- Upper surface of a drone's tailplane, which spans between two fins and carries the elevator behind it.
- Datum: the tail's trailing edge on the middle plane; u runs forward.
- Section: half thickness 0.65 mm at u = 0, growing at 5° to 16.4 at u = 180, then rounding to the nose at u = 256.
- Fins: their faces are 793 mm apart; each has a spigot 20 long, which enters the tailplane.
- Also inside: an aluminium spar tube 16 across at u = 196, which takes the bending, ribs at 50 and 220 to each side of the middle, a strip along the rear edge, a nose strip 11 deep.
- Elevator: hinge line at u = 56, hinged on the lower skin.
- Elevator servo: inside, at mid-span, around u = 146; it goes in from below, through the lower skin, and its highest corner stays 1.8 mm under the upper one.
- Load: 80 N on the tailplane, up or down.
- Light weight counts, since the tail sits far behind the balance point.
- 40 a year; rain and sun.

Weight this far aft has to be balanced at the nose, so the skin is 0.8 mm birch plywood. Its grain lies at 45° to the span, which makes the closed tailplane stiff against twist from the elevator.

From the rear edge to u = 180 the surface is flat. Only the front needs steaming over a form, after the laser has cut the sheet. The section is the same all along, so the bend is a plain one.

The skin ends about 4.5 mm behind the leading edge and laps on the nose strip, which takes the tight radius. At the rear it stops at u = 56.25, 0.25 mm ahead of the hinge line. It is 792.6 mm long, just short of the fins' faces, and covers both spigots for bonding.

The skin runs unbroken over the servo, which goes in from below and clears it by 1.8 mm. Nothing has to pass through the skin there, and an open slot would let rain into the wooden tailplane.

The model, in build123d:

```python
"""Tail upper skin."""

import math
from build123d import *

SEAM = 0.3  # gap between neighbouring shells
EDGE = 1.3  # thickness of every trailing edge
SKIN = 0.8
TAIL_END = 0.8
TAIL_CHORD = 256
TAIL_Z = 755
LEAN = 18
CORNER_R = 20
TAIL_SLOPE, TAIL_SHOULDER = 5, 180  # the flanks are flat as far as the shoulder
FLAP, HINGE_GAP = 56, 0.25  # skin and surface each end so far from the hinge line
BOOM_X = 520
BOOM_Z = 420
CORNER_X = BOOM_X - (TAIL_Z - BOOM_Z) * math.tan(math.radians(LEAN))
CORNER_CUT = CORNER_R * math.tan(math.radians(90 - LEAN) / 2)
TAILPLANE_HALF = CORNER_X - CORNER_CUT
TAIL_SKIN_HALF = TAILPLANE_HALF - SEAM


def tan(degrees):
    return math.tan(math.radians(degrees))


def skin_edges(outside, inside, end, rear=None):
    """The outer and the inner edges of a skin, from the rear to the nose strip. rear: where a flat begins, outside and inside."""
    outer, inner = Edge.make_bezier(*outside), Edge.make_bezier(*inside)
    tip = sum((Vector(p) * math.comb(3, k) * end ** k * (1 - end) ** (3 - k) for k, p in enumerate(outside)), Vector())
    outer = outer.trim(0 if rear else outer.closest_points(inner @ 0)[0], tip)
    inner = inner.trim(0, inner.closest_points(tip)[0])
    return [[Edge.make_line(rear[k], curve @ 0), curve] if rear else [curve] for k, curve in enumerate((outer, inner))]


def skin_section(outer, inner):
    return Face(Wire([*outer, Edge.make_line(outer[-1] @ 1, inner[-1] @ 1), *inner[::-1], Edge.make_line(inner[0] @ 0, outer[0] @ 0)]))


def tail_half(u, inset=0):
    return EDGE / 2 + u * tan(TAIL_SLOPE) - inset / math.cos(math.radians(TAIL_SLOPE))


def tail_curve(inset):
    """Control points from the shoulder to the nose."""
    handle = (TAIL_SHOULDER + TAIL_CHORD) / 2 + 1.2 * inset
    return [(TAIL_SHOULDER, tail_half(TAIL_SHOULDER, inset)), (handle, tail_half(handle, inset)), (TAIL_CHORD - 0.7 - inset, 12 - 1.5 * inset), (TAIL_CHORD - inset, 0)]


def tail_skin_edges():
    return skin_edges(tail_curve(0), tail_curve(SKIN), TAIL_END, [(FLAP + HINGE_GAP, tail_half(FLAP + HINGE_GAP, inset)) for inset in (0, SKIN)])


def tailplane_skin():
    """X along the span, Y forward from the trailing edge, Z away from the middle plane."""
    with BuildPart() as skin:
        extrude(Plane.YZ.offset(-TAIL_SKIN_HALF) * skin_section(*tail_skin_edges()), 2 * TAIL_SKIN_HALF, dir=(1, 0, 0))
    return skin.part


result = tailplane_skin()  # unbroken, to keep the rain out
```
